Design the soft outer body for the middle link of a three-link dinosaur tail. Positions run rearward along the link from its front hinge; heights are from the floor.

The body starts about 110 mm and ends about 430 mm behind the hinge. The next hinge is at 480 mm. Flexible skins are glued to both ends, so the outlines there are fixed: about 366 mm wide and 1,039 to 1,439 mm high in front, about 280 mm wide and 1,055 to 1,355 mm high behind.

Inside run a steel beam and a push rod that need free space. Two rings of 8 mm rod, at 239 and 389 mm, carry the body and are glued to it. The link swings sideways all day in rain, and visitors may press on it. Small horny scales are glued on later. Build rate: 40 a year.

This piece gives the tail its shape between two bending zones, and it must add little mass to a link that swings. I make it a hollow sleeve of self-skinning foam with a wall of about 40 mm. That is thick enough to bridge the 150 mm between the rings and leaves the middle free for beam and rod.

The mould has two outer halves round a core. The tail narrows to the rear, and so does the hollow, so the core draws out forward.

Both ends are open and flat, which gives the neighbouring skins a clean edge to glue to. The sleeve slides on over the link from behind, so it needs no lengthwise seam.

The surface is made of facets up to about 30 mm, with slight unevenness that reads as scaly hide. The small scales are separate, so they do not hinder the mould.

CAD program (CadQuery, mm):

```python
"""Tail middle skin, drawn where it sits in the whole figure: x runs to the rear and z up from the floor.
The link's front hinge is at x 1607, y -121, and the link runs rearward from there, turned 21 degrees toward -y."""

import math
import cadquery as cq

TAIL_PIVOT = (1040, 0, 1220)
TAIL_LINKS = (580, 480, 640)
TAIL_YAWS = (-12, -21, -28)
FACET = 24
COARSE = 110  # facets of the hidden rooms
GRAIN = 1.4  # how far single scales stand proud
TAIL_WALL = 40
BODY_FACET = FACET + 6
TRUNK = [
    (-1836, 30, 1255, 1335, 1295), (-1800, 128, 1115, 1480, 1290), (-1720, 203, 1035, 1580, 1285),
    (-1605, 236, 975, 1625, 1270), (-1420, 268, 872, 1640, 1215), (-1180, 300, 752, 1652, 1165),
    (-1000, 314, 680, 1672, 1120), (-790, 330, 625, 1715, 1090), (-550, 362, 598, 1765, 1110),
    (-250, 405, 600, 1825, 1150), (100, 415, 655, 1882, 1210), (450, 380, 750, 1925, 1300),
    (700, 340, 860, 1890, 1350), (950, 290, 965, 1750, 1350), (1135, 252, 1010, 1630, 1320),
]
TAIL = [(360, 226, 1030, 1540), (635, 191, 1037, 1455), (860, 160, 1044, 1390), (1100, 129, 1062, 1337),
        (1310, 100, 1085, 1295), (1480, 70, 1112, 1256), (1650, 30, 1150, 1208), (1700, 9, 1166, 1184)]
TAIL_SKINS = ((1315, 1540), (1710, 2010), (2125, 2700))  # x from and to of the foam on each link; hides lie between


def plus(a, b, k=1):
    return tuple(u + k * v for u, v in zip(a, b))


def mix(a, b, t):
    return tuple(u + t * (v - u) for u, v in zip(a, b))


def dot(a, b):
    return sum(u * v for u, v in zip(a, b))


def cross(a, b):
    return (a[1] * b[2] - a[2] * b[1], a[2] * b[0] - a[0] * b[2], a[0] * b[1] - a[1] * b[0])


def unit(a):
    size = math.hypot(*a)
    return tuple(u / size for u in a)


def polar(radius, degrees):
    return (radius * math.cos(math.radians(degrees)), radius * math.sin(math.radians(degrees)))


def pairwise(run):
    return list(zip(run, run[1:]))


def randoms(seed):
    """Repeatable random numbers from 0 to 1 (Mersenne Twister)."""
    word = 0xFFFFFFFF
    state = [19650218]
    for i in range(1, 624):
        state.append((1812433253 * (state[-1] ^ (state[-1] >> 30)) + i) & word)
    i = 1
    for factor, count, first in ((1664525, 624, True), (1566083941, 623, False)):
        for _ in range(count):
            stirred = state[i] ^ ((state[i - 1] ^ (state[i - 1] >> 30)) * factor)
            state[i] = (stirred + (seed if first else -i)) & word
            i += 1
            if i == 624:
                state[0] = state[623]
                i = 1
    state[0] = 0x80000000
    while True:
        words = []
        for i in range(624):
            y = (state[i] & 0x80000000) | (state[(i + 1) % 624] & 0x7FFFFFFF)
            state[i] = state[(i + 397) % 624] ^ (y >> 1) ^ (0x9908B0DF if y & 1 else 0)
        for y in state:
            y ^= y >> 11
            y ^= (y << 7) & 0x9D2C5680
            y ^= (y << 15) & 0xEFC60000
            y ^= y >> 18
            words.append(y)
        for a, b in zip(words[::2], words[1::2]):
            yield ((a >> 5) * 67108864 + (b >> 6)) / 9007199254740992


def smooth(points, closed=False, steps=12):
    """A fair curve through the points, as steps points for each span."""
    run = [points[-1], *points, *points[:2]] if closed else list(points)
    spans = [math.dist(a, b) for a, b in pairwise(run)]
    rates = [unit(plus(b, a, -1)) for a, b in pairwise(run)]
    slopes = [rates[0], *(mix(a, b, g / (g + h)) for (a, b), (g, h) in zip(pairwise(rates), pairwise(spans))), rates[-1]]
    curve = []
    for k in range(closed, len(spans) - closed):
        for t in (i / steps for i in range(steps)):
            ease, out, back = t * t * (3 - 2 * t), t * (1 - t) ** 2 * spans[k], t * t * (t - 1) * spans[k]
            curve.append(tuple(a + ease * (b - a) + out * p + back * q for a, b, p, q in zip(run[k], run[k + 1], slopes[k], slopes[k + 1])))
    return curve + [tuple(run[-1 - closed])]


def between(points, places, place):
    k = min(sum(p <= place for p in places), len(places) - 1)
    return mix(points[k - 1], points[k], (place - places[k - 1]) / (places[k] - places[k - 1]))


def spaced(curve, pitch, staggered=False, measure=math.dist):
    """Points at an even pitch along a curve, with both its ends."""
    run = [0]
    for a, b in pairwise(curve):
        run.append(run[-1] + measure(a, b))
    count = max(round(run[-1] / pitch), 4)
    stops = [run[-1] * (i - staggered / 2) / count for i in range(1, count + staggered)]
    return [curve[0], *(between(curve, run, s) for s in stops), curve[-1]]


def stitched(a, b):
    """The triangles between two rows of points."""
    i, j, facets = 0, 0, []
    while i < len(a) - 1 or j < len(b) - 1:
        if j == len(b) - 1 or i < len(a) - 1 and math.dist(a[i + 1], b[j]) < math.dist(a[i], b[j + 1]):
            facets.append((a[i], a[i + 1], b[j]))
            i += 1
        else:
            facets.append((a[i], b[j + 1], b[j]))
            j += 1
    return facets


def ring_of(row):
    return list(zip(row[::3], row[1::3], row[2::3]))


def rings_of(net, facet, span):
    """Rings through a net, a facet's height apart; span (from, to) keeps only those that lie between two places in x."""
    rows = smooth([sum(r, ()) for r in net])
    places = [sum(row[::3]) / len(net[0]) for row in rows]
    stops = [max(span[0], places[0]), *(s for s in places[1:-1] if span[0] + 1 < s < span[1] - 1), min(span[1], places[-1])]
    rows = [between(rows, places, s) for s in stops]
    return [ring_of(row) for row in spaced(rows, 0.9 * facet, measure=lambda a, b: sum(map(math.dist, ring_of(a), ring_of(b))) / len(net[0]))]


def normals_of(facets, outward=1):
    normals = {}
    for a, b, c in facets:
        for p in (a, b, c):
            normals[p] = plus(normals.get(p, (0, 0, 0)), cross(plus(b, a, -1), plus(c, a, -1)), outward)
    return {p: unit(normal) for p, normal in normals.items()}


def facets_of(net, facet, span, sink=0, grain=0):
    """The closed, faceted surface through a net of rings. Each ring is two arcs, split at its first and middle point.
    sink moves the surface inward."""
    fronts, backs = [], []
    rings = rings_of(net, facet, span)
    for k, ring in enumerate(rings):
        curve = smooth(ring, closed=True, steps=6)
        middle, staggered = len(curve) // 2, k % 2 == 1 and k < len(rings) - 1
        fronts.append(spaced(curve[:middle + 1], facet, staggered))
        backs.append(spaced(curve[middle:], facet, staggered))
    front, rear = ([f for a, b in pairwise(arcs) for f in stitched(a, b)] for arcs in (fronts, backs))
    lids = []
    for a, b in ((fronts[0][::-1], backs[0]), (fronts[-1], backs[-1][::-1])):
        lids += stitched(a + b[-2::-1], [mix(a[len(a) // 2], b[len(b) // 2], 0.5)])
    outward = 1 if sum(dot(a, cross(b, c)) for a, b, c in front + rear + lids) > 0 else -1
    ends = {p: unit(cross(plus(a[len(a) // 2], a[0], -1), plus(a[-1], a[0], -1)))
            for a, b in ((fronts[0], backs[0]), (fronts[-1], backs[-1])) for p in a + b}
    scatter, moved = randoms(1), {}
    for p, normal in normals_of(front + rear, outward).items():
        q = plus(p, normal, (2 * grain * next(scatter) - grain) * (p not in ends) - sink)
        if p in ends:
            q = plus(q, ends[p], -dot(plus(q, p, -1), ends[p]))
        moved[p] = q
    return [[moved.get(p, p) for p in f[::outward]] for f in front + rear + lids]


def solid_of(facets):
    faces = [cq.Face.makeFromWires(cq.Wire.makePolygon([cq.Vector(*p) for p in f], close=True)) for f in facets]
    return cq.Solid.makeSolid(cq.Shell.makeShell(faces))


def upright(x, half, low, high, widest=None, full=2.2):
    """A ring across x, from the top down the left side."""
    widest = (low + high) / 2 if widest is None else widest
    turns = [[math.copysign(abs(round(v, 9)) ** (2 / full), v) for v in polar(1, a)] for a in range(0, 360, 30)]
    return [(x, -half * s, widest + c * (high - widest if c > 0 else widest - low)) for c, s in turns]


FAR = 4000


def tail_line(s):
    """The place and heading of the tail at a distance s from its pivot."""
    at = TAIL_PIVOT[:2]
    for length, yaw in zip(TAIL_LINKS, TAIL_YAWS):
        if s <= length:
            return plus(at, polar(s, yaw)), yaw
        at, s = plus(at, polar(length, yaw)), s - length


def tail_ring(s, *row):
    at, yaw = tail_line(s)
    return [(*plus(at, polar(y, yaw + 90)), z) for _, y, z in upright(0, *row)]


def tail_net():
    return [upright(*TRUNK[-1]), *(tail_ring(*row) for row in TAIL)]


def tail_facets(k=None):
    """The skin of tail link k, or the room inside all three."""
    net = tail_net()
    if k is None:
        return facets_of(net[:-2], COARSE - 40, (TRUNK[-1][0] + 20, FAR), sink=TAIL_WALL)
    return facets_of(net, BODY_FACET, TAIL_SKINS[k], grain=GRAIN)


k = 1

skin = solid_of(tail_facets(k)).cut(solid_of(tail_facets()))

# crumbs that fall off are left out
result = cq.Workplane(obj=max(skin.Solids(), key=lambda solid: solid.Volume()))
```
